We need the front edge of a small wedge combat robot: the part that slides under an opponent on a flat painted floor.

It continues a ramp that ends in an upright face 88.7 mm wide and 7.0 mm high. Take the middle of that face's lower edge as datum. The ramp's top falls forward at 14.8° to its flat belly, and each side closes in at 9.8°; carry both on without a step. Behind the face the ramp is solid, and you may cut into it from the belly, 12 mm back and 5 mm up.

The robot's nose rests on your edge, which may be 0.5 mm thick at most. An opponent of 200 g lies on top, and a head-on hit counts as 50 N rearward. Two a year.

The edge must be thin and still stiff, so I take PLA, printed solid on its underside. The layers then run out flat to the edge.

On the given slope the top would meet the belly 26.5 mm ahead of the face. I stop at 25 mm, where 0.4 mm is left: two full layers of 0.2 mm.

Three dovetail keys at 28 mm pitch reach 9 mm back into the ramp. They widen from 10 to 14 mm, so they can't pull out forward, and are 3.6 mm high, inside the 5 mm allowed. They go in from the belly with glue, while both pieces lie on a flat plate so that the undersides line up. Their upper edges have a 0.4 mm chamfer as lead-in.

A 50 N hit presses the butt face on the ramp at about 0.1 MPa, so the keys don't have to carry it. The thin edge itself will nick.

The part in CadQuery (millimetres):

```python
"""Tip. x runs rearward and z up from the belly; the origin is 53 mm behind the brief's datum, so the ramp's face is at x = -53."""

import cadquery as cq

HEIGHT = 21
LEAD_IN = 0.4
LAYER = 0.2  # of the prints: the slope is drawn plain, and its layers make the fine steps across it
WEDGE_L = 78
TIP_L = 25
RAMP_L = WEDGE_L - TIP_L
BACK_W = 107
EDGE_W = 80
EDGE_T = 2 * LAYER
KEYS, KEY_PITCH = 3, 28  # dovetails under the ramp hold the tip
KEY_L, KEY_NECK, KEY_HEAD, KEY_H = 9, 10, 14, 3.6


def wedge_height(x):
    return HEIGHT + (HEIGHT - EDGE_T) * x / WEDGE_L


def wedge_half_width(x):
    return (BACK_W + (BACK_W - EDGE_W) * x / WEDGE_L) / 2


def wedge(front, back):
    """The stretch of the wedge between two stations."""
    plan = (
        cq.Workplane("XY")
        .polyline([(x, side * wedge_half_width(x)) for x, side in ((front, -1), (back, -1), (back, 1), (front, 1))])
        .close()
        .extrude(HEIGHT)
    )
    return (
        cq.Workplane("XZ")
        .polyline([(front, 0), (back, 0), (back, wedge_height(back)), (front, wedge_height(front))])
        .close()
        .extrude(BACK_W / 2, both=True)
        .intersect(plan)
    )


def dovetail():
    return (
        cq.Workplane("XY", origin=(-RAMP_L, 0, 0))
        .polyline([(0, -KEY_NECK / 2), (KEY_L, -KEY_HEAD / 2), (KEY_L, KEY_HEAD / 2), (0, KEY_NECK / 2)])
        .close()
        .extrude(KEY_H)
        .faces(">Z")
        .edges("not <X")
        .chamfer(LEAD_IN)
    )


tip = wedge(-WEDGE_L, -RAMP_L)
for i in range(KEYS):
    tip = tip.union(dovetail().translate((0, (i - (KEYS - 1) / 2) * KEY_PITCH, 0)))

result = tip
```
